- Joins a robot's arm to its shoulder drive and turns with it through 180°.
- Datum: shoulder axis x, with x = 0 on the outer face of the drive gear, tip Ø90, which should be hidden.
- A hollow spindle, Ø25 with a 17 bore, stands out to x 5; five arm leads come through it.
- Its flange behind the gear has four M4 threads on a 38 circle, at 45°. Two 5 mm dowels at y ±19 stand out 8.
- Outside, two cheeks carry the arm. Their inner faces lie at y ±33, with M3 screws at x 21 and 37, z ±15.
- The arm's roll axis crosses at x 74; keep 28 clear of it.
- A neighbouring boss leaves a radius of 47.5.
- Torque at stall: 18.3 N m about x, 16 N m about the roll axis.
- Dry rooms, visible. 40 a year.

Torque has to pass from two steel dowels into this piece. At stall each dowel pushes with 18.3 / 0.038 = 480 N. On 5 x 8 mm of nylon that is 12 MPa, which PA12 carries, so no metal hub is needed. The dowel holes are slots, 1 mm longer along the radius: they grip in the turning direction and forgive errors in spacing.

A Ø93 disc, 14 mm thick, hides the gear and clears the neighbouring boss by 1 mm. The M4 heads are sunk 5 mm, with 9 mm of material under them. An 18 mm hole lets the leads through.

Two lugs, 8 mm thick, reach out to x = 43, 31 mm short of the roll axis. They widen toward the disc, where the bending moment is largest. Eight heat-set M3 inserts take the cheeks, so the arm can be removed repeatedly.

Powder printing makes disc and lugs in one piece without a tool. It is painted white.

The model, in FreeCAD:

```python
"""Shoulder hub."""

import math
import FreeCAD as App
import Part
from FreeCAD import Vector

CLEAR = {2: 2.4, 2.2: 2.6, 2.5: 2.9, 2.9: 3.3, 3: 3.4, 4: 4.5, 4.2: 4.7, 5: 5.5}
BEARING_BORE = 25
SPINDLE_X = (51, 92, 100, 115)
SPINDLE_BORE = 17
SPINDLE_CIRCLE = 38
GEAR_W = 10
DOWEL, DOWEL_PLAY, DOWEL_SLOT = (5, 26), 0.15, 1  # through the spindle's flange and the gear, reamed as a pair, into radial slots of the hub
SHOULDER_HUB_X, SHOULDER_HUB_D = 124, 93
CHEEK_Y = (33, 47, 51)
CHEEK_HIGH = 29
CHEEK_SCREWS, LUG_END = ((131, 147), 15), 153
SIDES = (1, -1)


def circle_of(diameter, count, start=45):
    """Points (y, z) spread evenly on a circle about the x axis."""
    angles = [math.radians(start + 360 * k / count) for k in range(count)]
    return [(diameter / 2 * math.cos(a), diameter / 2 * math.sin(a)) for a in angles]


def rod_x(d, x0, x1, y=0, z=0):
    """A cylinder along x, between two places on it."""
    return Part.makeCylinder(d / 2, x1 - x0, Vector(x0, y, z), Vector(1, 0, 0))


def slit(y0, y1, z, width, x0, x1):
    """A slot along y between the middles of its round ends, cut along x."""
    r = width / 2
    a, b = Vector(x0, y0, z - r), Vector(x0, y1, z - r)
    c, d = Vector(x0, y1, z + r), Vector(x0, y0, z + r)
    outline = Part.Wire([
        Part.LineSegment(a, b).toShape(),
        Part.Arc(b, Vector(x0, y1 + r, z), c).toShape(),
        Part.LineSegment(c, d).toShape(),
        Part.Arc(d, Vector(x0, y0 - r, z), a).toShape(),
    ])
    return Part.Face(outline).extrude(Vector(x1 - x0, 0, 0))


hub_screws = circle_of(SPINDLE_CIRCLE, 4)
cheek_screws = [(x, s * CHEEK_SCREWS[1]) for x in CHEEK_SCREWS[0] for s in SIDES]
DOWEL_HOLES = circle_of(SPINDLE_CIRCLE, 2, 0)


def make_shoulder_hub():
    """About the shoulder axis x: the white ring, and two lugs for the cheeks. The gear's outer face, x = 0 in the brief, is x = 110 here."""
    start, inner = SPINDLE_X[2] + GEAR_W, CHEEK_Y[0]
    hub = rod_x(SHOULDER_HUB_D, start, SHOULDER_HUB_X)
    flare = [(SHOULDER_HUB_X - 1, -33), (SHOULDER_HUB_X + 2, -33), (SHOULDER_HUB_X + 9, -CHEEK_HIGH + 2), (LUG_END, -21)]
    corners = flare + [(x, -z) for x, z in flare[::-1]]
    for s in SIDES:
        points = [Vector(x, s * (inner - 8), z) for x, z in corners]
        lug = Part.Face(Part.makePolygon(points + points[:1])).extrude(Vector(0, s * 8, 0))
        ends = [e for e in lug.Edges if e.BoundBox.XMin > LUG_END - 0.1 and e.BoundBox.ZLength < 0.1]
        lug = lug.makeFillet(4, ends)
        hub = hub.fuse(lug.common(rod_x(SHOULDER_HUB_D - 1, 100, 200)))
    hub = hub.removeSplitter()

    hub = hub.cut(rod_x(BEARING_BORE + 0.2, 100, SPINDLE_X[3] + 0.5))
    hub = hub.cut(rod_x(SPINDLE_BORE + 1, 100, 130))

    seat = SHOULDER_HUB_X - 5
    for y, z in hub_screws:
        hub = hub.cut(rod_x(CLEAR[4], seat - 10.5, seat + 0.5, y, z))
        hub = hub.cut(rod_x(7.8, seat, seat + 6, y, z))

    for y, z in DOWEL_HOLES:
        hub = hub.cut(slit(y - DOWEL_SLOT / 2, y + DOWEL_SLOT / 2, z, DOWEL[0] + DOWEL_PLAY, 100, SPINDLE_X[1] + DOWEL[1] + 1))

    for x, z in cheek_screws:
        for s in SIDES:
            hub = hub.cut(Part.makeCylinder(4 / 2, 10, Vector(x, s * (inner + 1), z), Vector(0, -s, 0)))  # heat-set inserts M3
    return hub.removeSplitter()


result = make_shoulder_hub()
Part.show(result)
```
